A winch's pawl has to rest in three positions, 33 degrees apart, under the pull of one tension spring, and this part joins the two. It pushes on the floor of a notch 5.2 mm wide in the edge of the 5 mm thick pawl, 20 mm from the pawl's pivot, and takes the spring's hook, of 1.8 mm wire, 51 mm from there on the opposite side of the pivot. On its way it must get round the pivot's 13 mm neck, in a gap of 3.5 mm between the pawl's face and a collar, and rock 25 degrees to either side. The pull reaches 100 N; greased, outdoors, 50,000 a year.

The resting positions come from a flat tab, 4.5 mm wide, bent over into the notch. Lying flat it holds the pawl in the middle; tipped over either edge it drives the pawl to that side.

The rest is a plate 1.2 mm thick, which fits the gap beside the pawl. It is a hook: an arc-shaped slot, 14.5 mm wide and centred on the tab, clears the neck while the link rocks.

This puts the load-bearing limb about 18 mm to one side of the pull. With 100 N and a section of 4.5 × 1.2 mm, the bending stress is 100 × 18/4.05 = 444 MPa. Mild steel would open up, so it is C45, hardened and tempered to 38 HRC after forming.

The tab's inside radius is 1.8 mm, one and a half thicknesses. The spring's eye is 2.5 mm with a 2 mm rim.

The model, in CadQuery:

```python
"""Spring link. Hangs by its tab in the pawl's notch, and carries the spring's pull round the pivot."""

from math import cos, hypot, radians, sin
import cadquery as cq

NOTCH_R = 20
SLEEVE_D = 13
LINK_T, LINK_BEND, TAB_W, TAB_L, ROCK = 1.2, 1.8, 4.5, 4.5, 25  # the link rocks so far each way
LINK_LIMB = 4.5
LINK_SLOT = SLEEVE_D + 1.5
LINK_L, LINK_JAW, EYE_D, EYE_RIM = 51, 40, 2.5, 2  # the jaw reaches so many degrees back, to stay under the spacer's collar


def polar(r, angle):
    return cq.Vector(r * cos(radians(angle)), r * sin(radians(angle)))


def arc_slot(r, start, end, width):
    """A round-ended slot along an arc about the origin, as deep as the link is thick."""
    inner, outer, middle = r - width / 2, r + width / 2, (start + end) / 2
    first = polar(inner, start)
    return (
        cq.Workplane("XY")
        .moveTo(first.x, first.y)
        .threePointArc(polar(inner, middle), polar(inner, end))
        .threePointArc(polar(r, end) + polar(width / 2, end + 90), polar(outer, end))
        .threePointArc(polar(outer, middle), polar(outer, start))
        .threePointArc(polar(r, start) + polar(width / 2, start - 90), first)
        .close()
        .extrude(LINK_T)
    )


def link_plate(tab_end):
    """The link's plate, from the middle of its tab's underside: a hook round the spacer's neck, with the tab running out flat to tab_end."""
    swing, neck, limb = NOTCH_R + 0.5, TAB_W / 2, LINK_SLOT / 2 + LINK_LIMB
    front, back, eye, root = polar(swing, -90 - ROCK), polar(swing, LINK_JAW - 90), (0, EYE_D / 2 - LINK_L), -limb / 3

    def is_corner(edge):
        """The corners of the neck and jaw, without the smooth joint between the slot's side and its end."""
        c = edge.Center()
        smooth = abs(hypot(c.x, c.y) - (swing - LINK_SLOT / 2)) < 0.1
        return c.x > -neck - 0.1 and -LINK_L + EYE_D < c.y < root + 0.1 and not smooth

    limbs = (
        cq.Sketch()
        .arc((front.x, front.y), limb, 0.0, 360.0)
        .arc(eye, EYE_D / 2 + EYE_RIM, 0.0, 360.0)
        .hull()
    )
    jaw = (
        cq.Workplane("XY")
        .polyline([
            (-neck, tab_end), (-neck, root), (front.x, front.y + limb), (front.x, front.y),
            (back.x, back.y), (back.x, root - 1), (neck, root), (neck, tab_end),
        ])
        .close()
        .extrude(LINK_T)
    )
    return (
        cq.Workplane("XY")
        .placeSketch(limbs)
        .extrude(LINK_T)
        .union(jaw)
        .cut(arc_slot(swing, -90 - ROCK, LINK_JAW - 90, LINK_SLOT))
        .edges("|Z")
        .filter(is_corner)
        .fillet(LINK_T)
        .cut(cq.Workplane("XY").center(*eye).circle(EYE_D / 2).extrude(LINK_T))
    )


tip = -LINK_BEND - TAB_L
tab = (
    cq.Workplane("YZ")
    .polyline([(-LINK_BEND, 0), (0, 0), (0, tip), (LINK_T, tip), (LINK_T, LINK_T), (-LINK_BEND, LINK_T)])
    .close()
    .extrude(TAB_W / 2, both=True)
    .edges(cq.selectors.NearestToPointSelector((0, 0, 0)))
    .fillet(LINK_BEND - 0.01)
    .edges(cq.selectors.NearestToPointSelector((0, LINK_T, LINK_T)))
    .fillet(LINK_BEND + LINK_T - 0.01)
)

result = link_plate(-LINK_BEND).union(tab)
```
